A robot's forearm rolls on a small hollow gear unit that can't carry its bending moment alone. This piece carries the forearm from that unit through a second bearing.

Distances run forward from the unit's output face.

- Unit: 62 mm output face, inside a fixed case that ends 1 mm behind it; 31 mm recess, 1 mm deep; eight M4 threads on a 46 mm circle. Its 26 mm input tube stands 1 mm proud and turns fast.
- A fixed 20 mm cable tube ends at 19 mm. It needs a guide bush, 23 mm outside and 10 mm long.
- Ball bearing 80 × 100 × 10 from 129 to 139 mm, its inner ring fixed on this piece.
- Forearm tube: face at 154 mm, 125 mm flange, 62 mm spigot, eight M5 screws on a 113 mm circle, 4 mm dowel at radius 42, 4 mm setting pin at radius 56.5, both midway between two M5 screws and in line with an M4.
- The fixed housing round it has a 92 mm bore up to 121 mm, then the bearing's 100 mm seat up to its front end at 141 mm. The setting pin goes through this piece into that end.
- Loads: 300 N m bending, 56 N m torque.
- 300 a year.

Bending governs, so the hub is a thin tube of large diameter: 74 mm outside and 62 mm inside. It sees at most 300 N m / 20,200 mm³ = 15 MPa and clears the 92 mm housing by 9 mm all round.

Ductile iron gives firm threads and a seat that grinds well. Sand casting round a core saves boring most of a 154 mm length. The hub is then turned, drilled and ground at the bearing's seat.

The 62 mm bore stays open to the front, so the eight M4 screws go in through it to a 15 mm floor. The same bore centres the forearm tube. The floor holds the guide bush, ahead of a 28 mm relief that clears the spinning input tube. The bearing is pressed on an 80.015 mm seat against an 85 mm shoulder, and a circlip groove 76.5 mm across holds it from behind. The front flange is 12 mm thick and tapped through.

The model, in build123d:

```python
"""J4 hub."""

import math
from collections import namedtuple
from functools import cache
from build123d import *

def top(z, x=0, y=0):
    return Plane((x, y, z), (1, 0, 0), (0, 0, 1))


def under(z, x=0, y=0):
    return Plane((x, y, z), (1, 0, 0), (0, 0, -1))


def polar(radius, angle, about=(0, 0)):
    return about[0] + radius * math.cos(math.radians(angle)), about[1] + radius * math.sin(math.radians(angle))


def circle_of(pcd, count, start=0):
    return [polar(pcd / 2, start + 360 * k / count) for k in range(count)]


PITCH = {2: 0.4, 3: 0.5, 4: 0.7, 5: 0.8, 6: 1, 8: 1.25, 10: 1.5, 16: 2}
CLEAR = {2: 2.4, 3: 3.4, 4: 4.5, 5: 5.5, 6: 6.6, 8: 9, 10: 11, 16: 18}
CENTRE = ((0, 0),)
LEAD_IN = 0.8
PILOT_FIT = 0.02  # the hub's pilot is this much under the unit's recess, in diameter
SNUG = 0.015
WRIST_ZERO_PIN = 4
PORT_PITCH, PORT_THREAD = 1, 11  # grease ports, for DIN 906 M10 x 1 plugs
Holes = namedtuple("Holes", "kind face d depth at", defaults=[CENTRE])


def eased(points):
    """A chain of (u, v, size) corners as (u, v, radius) steps: a positive size chamfers the corner, a negative one rounds it."""
    steps = []
    for before, p, after in zip([None, *points], points, [*points[1:], None]):
        size = p[2] if len(p) > 2 else 0
        if not size:
            steps.append((p[0], p[1], 0))
            continue
        corner = Vector(*p[:2])
        a, b = (Vector(*before[:2]) - corner).normalized(), (Vector(*after[:2]) - corner).normalized()
        reach = size if size > 0 else -size / math.tan(math.radians(a.get_angle(b)) / 2)
        start, end = corner + a * reach, corner + b * reach
        steps += [(start.X, start.Y, 0), (end.X, end.Y, 0 if size > 0 else math.copysign(size, b.cross(a).Z))]
    return steps  # a positive radius turns left


def closed(points):
    """The steps round a closed outline."""
    return eased([points[-1][:2], *points, points[0][:2]])[1:-1]


def anticlockwise(points):
    area = sum(a[0] * b[1] - b[0] * a[1] for a, b in zip(points, [*points[1:], points[0]]))
    return list(points) if area > 0 else list(points)[::-1]


def outline(points):
    """A sketch inside a closed chain of corners."""
    steps = closed(anticlockwise(points))
    with BuildSketch() as sketch:
        with BuildLine():
            for a, b in zip([steps[-1], *steps], steps):
                if b[2]:
                    RadiusArc(a[:2], b[:2], -b[2])
                elif math.dist(a[:2], b[:2]) > 1e-6:
                    Line(a[:2], b[:2])
        make_face()
    return sketch.sketch.face()


def turned(outside, inside=()):
    """A body about z from its outside and its bore, each a list of (diameter, z, chamfer or -radius) with z rising."""
    inside = inside or [(0, outside[0][1]), (0, outside[-1][1])]
    with BuildPart() as part:
        revolve(Plane.XZ * outline([(p[0] / 2, *p[1:]) for p in (*outside, *inside[::-1])]), Axis.Z)
    return part.part


def put(face, shape, mode=Mode.ADD, at=CENTRE):
    """Adds a feature to the part in hand, or cuts it, at each point of a face."""
    add([face.location * Pos(*p) * shape for p in at], mode=mode)


def cut(*groups):
    """Machines groups of holes into the part in hand."""
    for kind, face, d, depth, at in groups:
        if kind == "spot":
            wall = [(d, 0), (d, depth)]
        elif kind == "tap":
            wall = [(d - PITCH[d], -depth - 2 * PITCH[d]), (d - PITCH[d], -depth), (d, -depth), (d, 0)]
        elif kind == "port":
            wall = [(0, -depth - 0.3 * (d - PORT_PITCH)), (d - PORT_PITCH, -depth), (d - PORT_PITCH, -PORT_THREAD), (d, -PORT_THREAD), (d, 0)]
        elif kind == "bore":
            wall = [(d, -depth), (d, -LEAD_IN), (d + 2 * LEAD_IN, 0)]
        else:
            wall = [(d, -depth), (d, 0)]
        put(face, turned(wall), Mode.SUBTRACT, at)


FINE_DEPTH = 0.8
FINE_W = 1.4
Groove = namedtuple("Groove", "d z depth width", defaults=[FINE_DEPTH, FINE_W])  # for an O-ring or a circlip: d is the diameter that it is cut into, and z the groove's middle
J4_FACE = 19
J4_RECESS = 31
J4_SHAFT = 26
J4_BORE = 21
J4_OUT_PATTERN = circle_of(46, 8)
J4_SEAT_X = 110
GUIDE_OD = 23
GUIDE_L = 10
J4_SUPPORT_X = 258
J4_SUPPORT = (80, 100, 10)
CIRCLIP_GROOVE, CIRCLIP_GROOVE_W = 76.5, 2.65
HUB_X, HUB_D, HUB_TUBE, HUB_BORE, HUB_FLOOR, HUB_RIM = J4_SEAT_X + J4_FACE, 125, 74, 62, 15, 12
TUBE_X = 283
HUB_L = TUBE_X - HUB_X
TUBE_PCD = 113
TUBE_PATTERN = circle_of(TUBE_PCD, 8, 22.5)
TUBE_DOWEL = (0, 42)
J4_ZERO_AT = (0, TUBE_PCD / 2)
HUB_STEP, HUB_SEAT, HUB_SHOULDER, HUB_RECESS = J4_SUPPORT_X + J4_SUPPORT[2] - HUB_X, J4_SUPPORT[0] + SNUG, 85, 3
HUB_GROOVE = Groove(J4_SUPPORT[0], J4_SUPPORT_X - HUB_X - CIRCLIP_GROOVE_W / 2, (J4_SUPPORT[0] - CIRCLIP_GROOVE) / 2, CIRCLIP_GROOVE_W)
HUB_LAND = HUB_STEP - J4_SUPPORT[2] - 9
HUB_OUT = [(J4_RECESS - PILOT_FIT, -0.8, 0.3), (J4_RECESS - PILOT_FIT, 0), (61, 0, 0.5), (61, 2), (HUB_TUBE, 2, 2), (HUB_TUBE, HUB_LAND, -1), (HUB_SEAT, HUB_LAND, 0.8), (HUB_SEAT, HUB_STEP),
           (HUB_SHOULDER, HUB_STEP, 0.3), (HUB_SHOULDER, HUB_L - HUB_RIM, -0.4), (HUB_D, HUB_L - HUB_RIM, 1), (HUB_D, HUB_L, 0.5)]
HUB_IN = [(J4_SHAFT + 2, -0.8), (J4_SHAFT + 2, HUB_RECESS), (GUIDE_OD, HUB_RECESS, 0.5), (GUIDE_OD, HUB_RECESS + GUIDE_L), (J4_BORE, HUB_RECESS + GUIDE_L), (J4_BORE, HUB_FLOOR),
          (HUB_BORE, HUB_FLOOR, -1), (HUB_BORE, HUB_L, LEAD_IN)]
HUB_HOLES = [
    Holes("drill", under(0), CLEAR[4], HUB_FLOOR, J4_OUT_PATTERN),
    Holes("tap through", top(HUB_L), 5, HUB_RIM, TUBE_PATTERN),
    Holes("ream", top(HUB_L), WRIST_ZERO_PIN, HUB_RIM, [J4_ZERO_AT]),
    Holes("ream", top(HUB_L), 4, 6, [TUBE_DOWEL]),
]


def cut_grooves(*grooves):
    """Turns the grooves of O-rings and circlips into the part in hand."""
    for d, z, depth, width in grooves:
        put(top(z - width / 2), washer(d - 2 * depth, d + 1, width), Mode.SUBTRACT)


@cache
def washer(bore, outside, thickness):
    return turned([(outside, 0), (outside, thickness)], [(bore, 0), (bore, thickness)])


with BuildPart() as part:
    add(turned(HUB_OUT, HUB_IN))
    cut_grooves(HUB_GROOVE)
    cut(*HUB_HOLES)

result = part.part
```
